A pallet truck's lifting frame runs on rollers in short channels at both rear corners of a welded chassis. This part backs the channels at one corner and passes their sideways thrust on. Heights are from the floor, depths from the deck's rear edge.

- Side wall: its inner face runs the full height beside the part.
- Deck: rear edge at depth 0, heights 423 to 438.
- Cross tie: rear face at depth 0, heights 898 to 958. A roof lies on top at 958.
- Two channels, 80 wide and 170 long, centred at depth 50, starting at heights 225 and 675.
- The lifting frame moves from depth 14 rearward.
- A sensor bracket is held from the front by two M6 screws, 30 from the wall, at heights 480 and 580.
- Thrust: 1.6 kN square to the wall, anywhere from 250 to 370 and from 700 to 820.
- One piece for both corners, 400 a year, indoors.

The thrust pushes the thin side wall outward, so the part must be deep in that direction and may be thin along the truck. A flat bar 60 x 10 on edge does this and fills the 10 mm between deck edge and channels, so both channels weld against one straight face.

The worst case is the lowest roller position, where the bar hangs below the deck: 1.6 kN x (423 - 250) = 277 N m. On edge the bar has 10 x 60²/6 = 6,000 mm³, which gives 46 MPa. Laid flat it would have 1,000 mm³ and see 277 MPa, with 36 times the deflection.

S355 bar is sawn to 733 mm, from the lower channel's foot at 225 to the tie's top at 958. The only other work is two M6 holes on its middle line. Both bars get them, so there is no left or right piece.

The model, in OpenSCAD:

```openscad
// Upright. Stands on edge to a side wall and carries the guides' side thrust to the deck and the rear tie. Both channels are welded against it, in line.
//
// z is the height from the floor. x = 0 and y = 0 are the middle of the bar's section, 30 from the wall and at depth 5.

$fn = 96;

SIDES = [-1, 1];
ROOF_Z = 958;
CHANNEL_OVER = 25;
UPRIGHT_W = 60;  // flat bar, for the rear tie too
UPRIGHT_T = 10;
LIFT = 120;
GUIDE_Z = [250, 700];
FLAG_AT = [430, 470];
SWITCH_BRACKET_Z = FLAG_AT[1] + LIFT / 2;
SWITCH_SCREWS = 100;
UPRIGHT_FOOT = GUIDE_Z[0] - CHANNEL_OVER;
UPRIGHT_HOLES = [for (s = SIDES) SWITCH_BRACKET_Z + s * SWITCH_SCREWS / 2];
eps = 0.01;

difference() {
    translate([-UPRIGHT_W / 2, -UPRIGHT_T / 2, UPRIGHT_FOOT])
        cube([UPRIGHT_W, UPRIGHT_T, ROOF_Z - UPRIGHT_FOOT]);
    for (z = UPRIGHT_HOLES)
        translate([0, 0, z])
            rotate([90, 0, 0])
                cylinder(r = 3, h = UPRIGHT_T + 2 * eps, center = true);
}
```
